- Guards the 5 mm lead of a sensor at the tip of a stacker's fork, on its way back to the carriage.
- Datum: the fork's centreline, the underside of its top plate, and the carriage's front face.
- The fork is an upside-down channel, 168 mm wide inside, with 14 mm inside bends. For 470 mm ahead of the face, 10 mm heel plates line its walls, to 74 mm from the centreline; they stay at least 16 mm below the top plate. The sensor ends about 1,070 mm ahead of the face.
- When lowered, the fork nests over a fixed leg 120 mm wide, whose top comes within 4 mm of the datum plate. Cheeks on the leg reach 70 mm from the centreline, 16 mm below the plate.
- Pallets scrape past; the lead must never hang down.
- Two per truck, 300 a year.

There is no room above the leg: 4 mm will not take a 5 mm lead. Beside it there is, between the leg's flank at 60 mm and the fork's wall at 84. The conduit runs 69 mm from the centreline, on the last of the flat plate before the bend.

A steel tube of 10 mm outside and 6 mm bore passes the lead with 1 mm to spare. It clears the leg's side by 4 mm and the cheeks by 6 mm when the fork is down. It passes 6 mm over the heel plates, and is welded in before them. Clips would leave the lead open to splinters, and a plastic tube would not survive being welded round.

It is S235 tube, sawn to 860 mm and welded to the fork. It begins 10 mm ahead of the carriage's face and ends at 870 mm, leaving about 200 mm in which the lead can curve across to the sensor.

Left free, the lead would slide in the bore, and slack could gather in those 200 mm and hang down. So once the sensor is locked in place, the lead is drawn back until no slack is left, and fixed in the tube's front mouth with polyurethane sealant. To change a sensor, the sealant has to be cut. A sawn edge also cuts a lead, so both ends are chamfered 0.5 mm, inside and out, before the tube is welded in.

CAD program (FreeCAD, mm):

```python
"""Fork conduit. Keeps the tip sensor's lead off the leg and the pallet.

z runs along the tube's axis toward the fork's tip; z = 0 is its rear end, 10 mm ahead of the carriage's face.
"""

import FreeCAD as App
import Part
from FreeCAD import Vector

CONDUIT = (6, 10)
CONDUIT_XS = (160, 1020)  # its two ends, from the middle of the mast; the carriage's face is at 150


def spacer(bore, outside, length, edge=0.3):
    tube = Part.makeCylinder(outside / 2, length).cut(Part.makeCylinder(bore / 2, length))
    ends = [e for e in tube.Edges if isinstance(e.Curve, Part.Circle)]
    return tube.makeChamfer(edge, ends)


# Chamfered, so that the ends don't cut the lead; sealant in the front mouth holds it
result = spacer(*CONDUIT, CONDUIT_XS[1] - CONDUIT_XS[0], 0.5)
Part.show(result)
```
